- Job: the grip by which one person pulls a 7 kg battery straight up out of a spraying drone, often with gloves on.
- Datum: middle of the floor of a recess in the battery's lid, z up, x along the recess.
- Recess: 113 × 63 mm at the floor, 116 × 66 mm at the top, 30 mm deep. Nothing may stand above it.
- Fixing points: two 3.9 mm holes at x = ±46 through the 2.5 mm floor. They can be reached only from below, before the lid is closed. The lid's assembly uses 3.5 × 16 tapping screws.
- Keep visible from above: a keypad from y = 13 to 25, 50 mm wide.
- Load: 200 N upward, for a snatch of 3 g.
- Rain, dust and crop chemicals.
- 8,000 a year.

A hand has to get under something that may not rise above the lid, so the handle is a low bridge: a bar 128 × 22 mm on two round posts 112 mm apart. A gloved hand needs about 100 mm between the posts, and 30 mm both under the bar and beside it. In the brief's recess, a handle on the holes at x = ±46 would leave only 82 mm, 21 mm and 22 mm. So I ask the lid's designer to raise the lid's top by 10 mm, and to make its recess 20 mm longer, and 10 mm wider on the side away from the keypad. The two holes in its floor move out to x = ±56. The recess is then 136 × 76 mm at the top and 40 mm deep, while the datum and the keypad stay where they are. That leaves 102 mm between the posts, 31 mm under the bar, and 32 mm beside it where the fingers go in. The handle fits only a lid with these changes. The bar's edge at y = 11 leaves the keypad open.

I mould it in PA6-GF30, which is stiff and gives a tapping screw a good hold. The bar is only 4 mm thick, to cool evenly. Two ribs, 5 mm deep, run under its edges and make it more than four times as stiff as the flat plate. The fingers pull on the ribs' tips, which are only 2.2 mm wide and would bite if they were sharp, so their long edges are rounded to 1 mm. With 200 N at mid-span, 200 × 112 / 4 = 5.6 N m gives about 68 MPa.

The posts have 1° of draft. Each has a 2.9 mm pilot hole from below, 14.5 mm deep, for the 13.5 mm of screw that passes the floor. A wider hole from above cores out the rest, so no post is a thick lump that would sink.

The part in build123d (millimetres):

```python
"""Battery handle."""

from math import radians, tan
from build123d import *

Z = Vector(0, 0, 1)
SIDES = (1, -1)
CUT = Mode.SUBTRACT


def slope(angle):
    return tan(radians(angle))


def symmetric(half):
    """The points of a right half, followed by their images on the left."""
    return half + [(-x, y) for x, y in reversed(half)]


def outline(points, radius=0):
    """A closed polygon with rounded corners."""
    clockwise = sum(a[0] * b[1] - a[1] * b[0] for a, b in zip(points, points[1:] + points[:1])) < 0
    with BuildSketch() as sketch:
        Polygon(*(points[::-1] if clockwise else points), align=None)
        if radius:
            fillet(sketch.vertices(), radius)
    return sketch.sketch


def oblong(width, height, radius=0, centre=(0, 0)):
    return outline([(centre[0] + x, centre[1] + y) for x, y in symmetric([(width / 2, -height / 2), (width / 2, height / 2)])], radius)


def tub(width, height, radius, start, end, inset, centre=(0, 0), plane=Plane.XY, mode=Mode.ADD):
    """A rounded rectangle that is drawn in by inset on every side between two heights."""
    sections = [oblong(width, height, radius, centre), oblong(width - 2 * inset, height - 2 * inset, radius and max(radius - inset, 0.3), centre)]
    add(Solid.make_loft([plane.offset(z) * section.wire() for z, section in zip((start, end), sections)], ruled=True), mode=mode)


def turned(profile, at=(0, 0, 0), along=Z, radius=0, mode=Mode.ADD):
    """Revolves a profile of (radius, height) about an axis."""
    add(Plane(at, z_dir=along) * Solid.revolve((Plane.XZ * outline(profile, radius)).face(), 360, Axis.Z), mode=mode)


def post(at, along, d, length, draft=0, mode=Mode.ADD):
    """A round post that narrows toward its end by the draft."""
    turned([(0, 0), (d / 2, 0), (d / 2 - length * slope(draft), length), (0, length)], at, along, mode=mode)


PACK_TOP = 106  # with the 10 mm that is asked of the lid
RECESS_FLOOR = 66
HANDLE_SPAN = 112  # leaves room for a gloved hand

height = PACK_TOP - RECESS_FLOOR
with BuildPart() as handle:
    tub(HANDLE_SPAN + 16, 22, 8, height - 4, height, 0.5)
    for side in SIDES:
        post((side * HANDLE_SPAN / 2, 0, height - 4), -Z, 10, height - 4, 1)
        post((side * HANDLE_SPAN / 2, 0, 0), Z, 2.9, 14.5, 0.5, CUT)
        post((side * HANDLE_SPAN / 2, 0, height), -Z, 4.4, height - 17, 1, CUT)
        tub(HANDLE_SPAN, 2.6, 0, height - 4, height - 9, 0.2, (0, side * 9))
    # The fingers pull on the long lower edges of the ribs
    fillet(handle.edges().filter_by_position(Axis.Z, height - 9.1, height - 8.9).sort_by(SortBy.LENGTH)[-4:], 1)

result = handle.part
```
